On each side of a leg cradle, a sliding member sets the thigh length on a 12 mm round steel bar; 2,000 are needed a year. Take the pivot at its foot end as datum: the pivot's threaded boss, a second one 128 mm hipward and a clamp knob's boss 190 mm hipward all sit on its outer side, on spigots 8.9 mm across and 1.5 mm long, and at the longest setting the bar's straight part reaches from 338 mm, where a bend of 18 mm centre-line radius begins, to 128 mm hipward of the datum. It must shorten by 130 mm from there, and carry 430 N along the bar, applied at the pivot 18 mm outside the bar's axis, while people handle and wipe it daily.

A tube over the bar gives the slide and its guide in one piece. I saw it from S235, 16 mm outside and 220 mm long, and ream it to 12.4 mm after the bosses are welded on, because welding pulls the bore. Chrome then takes the wiping.

The tube runs from 10 mm past the datum to 210 mm hipward. At the longest setting 82 mm still sits on the bar. 130 mm shorter its mouth lies 2 mm past the straight part: there the inner side of the bend, at 12 mm radius, has strayed 2² / 24 = 0.17 mm, just within the bore's 0.2 mm of room a side, so this is also where the slide stops.

Three 9 mm holes in the outer wall locate the bosses. The 1.8 mm wall is thicker than their 1.5 mm spigots, so no spigot reaches the bar.

430 N at 18 mm bends the tube with 7.7 N m. The weakest section clear of the bosses is at a 4 mm hole drilled across it, 150 mm from the datum. Even if the bar inside took no share there: 7,700 / 166 = 46 MPa.

That hole is a sight for the bar, so it must lie where the bar still reaches at the longest setting. At 48 mm from the datum, say, the bar would end 80 mm hipward of it, and it would stand empty whether the tube is safely on or about to come off. At 150 mm the bar fills it at every setting, and until the tube is drawn 20 mm too far, with 62 mm still on.

CAD program (CadQuery, mm):

```python
"""Femur slide. The origin is on the tube's axis, level with the foot-end pivot; X runs toward the foot, so hipward is -X, and +Z is the outer side."""

import cadquery as cq

BOW_D = 12
SLIDE_D = 16
SLIDE_BORE = BOW_D + 0.4
SLIDE_PIN, SLIDE_KNOB, SLIDE_L, SLIDE_TOP = 128, 190, 210, 10  # from the foot-end pivot: the first three hipward, the last footward
SIGHT_X, SIGHT_D = 150, 4  # a hole through both walls, hipward of the foot-end pivot: the bar fills it while the tube is safely on
BOSS_SPIGOT = 9

SLIDE_BOSSES = (0, SLIDE_PIN, SLIDE_KNOB)
SLIDE_HOLES = [(-x, 0) for x in SLIDE_BOSSES]

blank = (
    cq.Workplane("YZ", origin=(-SLIDE_L, 0, 0))
    .circle(SLIDE_D / 2)
    .circle(SLIDE_BORE / 2)
    .extrude(SLIDE_L + SLIDE_TOP)
)
bosses = cq.Workplane("XY").pushPoints(SLIDE_HOLES).circle(BOSS_SPIGOT / 2).extrude(SLIDE_D)
sight = cq.Workplane("XY").center(-SIGHT_X, 0).circle(SIGHT_D / 2).extrude(SLIDE_D / 2 + 1, both=True)

result = blank.cut(bosses).cut(sight)
```
